This is the upright guide down which a robot pushes a pump piston, up to 24 mm across, to fetch a rubber ring. Piston and ring (24.5 mm at most) come back up the same way.

- Lower end: a socket 32.0 mm across and 15 mm deep, above a 25.5 mm bore.
- Mouth: 123 mm above the socket's floor, set by the robot.
- Students must be able to take up some play at the mouth. A clamp, 20 mm high, sits 20 to 40 mm below the mouth and squeezes the outside. However tight it is, the largest ring must pass.
- Nothing may mark the rubber.
- A hand may push the mouth sideways with 100 N.
- One is needed, for a dry room.

I continue the block's 25.5 mm bore, which gives the largest ring 1 mm. To make the mouth adjustable, two slits, 0.5 mm wide, split the wall on opposite sides. Fully shut they bring the mouth to 25 mm, so the slits' own width guarantees that a 24.5 mm ring passes.

A 50 mm saw cuts them from the side, so they run out in a curve: 52 mm down at the bore and 59 mm outside. Both are below the clamp, so the wall can give where it is squeezed.

The outside is 32.1 mm, a 0.1 mm press in the socket, with a taper 1.5 mm long to start it. That leaves a 3.3 mm wall. A 100 N push gives about 5.5 MPa at the block. Where the slits leave two halves, the pushed half bears nearly all of it until the slits shut: 100 N x 52 mm on a section modulus of 320 mm³ is about 16 MPa. Acetal yields at about 60 MPa, so it holds.

It is turned and bored from acetal, smooth enough for rubber, with 0.3 mm chamfers at the rims. The saw leaves burrs where it breaks into the bore, so the slits' inner edges must be scraped clean before a ring goes through.

CAD program (build123d, mm):

```python
"""Receiver tube."""

from build123d import *

EDGE = 0.5
RIM = 0.3
PRESS = 0.1  # the tube is so much larger than its socket
PRESS_LEAD = 1.5  # length of the taper on the tube's foot
REC_BLOCK_TOP = 65
REC_D, REC_BORE, REC_TOP = 32, 25.5, 173  # the mouth is 25 across with its slits shut
REC_SOCKET = 15
REC_L = REC_TOP - REC_BLOCK_TOP + REC_SOCKET
SLIT_W = 0.5
SLIT_L, SAW_D, SAW_PAST = 45, 50, 1  # the slits run out below the clamp


def half_section(points, plane=Plane.XZ):
    """A closed outline to revolve or extrude."""
    with BuildSketch(plane) as outline:
        with BuildLine():
            Polyline(*points, close=True)
        make_face()
    return outline.sketch


def tube_section(socket_d, bore, length):
    """A tube's wall, with a taper at its foot that starts it in the socket."""
    outer, inner = (socket_d + PRESS) / 2, bore / 2
    return half_section([(inner, RIM), (inner + RIM, 0), (outer - EDGE, 0), (outer, PRESS_LEAD), (outer, length - RIM), (outer - RIM, length), (inner + RIM, length), (inner, length - RIM)])


with BuildPart() as tube:
    revolve(tube_section(REC_D, REC_BORE, REC_L), Axis.Z)
    # two slits, which the clamp draws shut at the mouth; the largest gasket still passes with 0.5 to spare
    with BuildSketch(Plane.XZ):
        with Locations(*[(side * (REC_BORE / 2 - SAW_PAST + SAW_D / 2), REC_L) for side in (-1, 1)]):
            SlotCenterToCenter(2 * SLIT_L, SAW_D, rotation=90)
    extrude(amount=SLIT_W / 2, both=True, mode=Mode.SUBTRACT)

result = tube.part
```
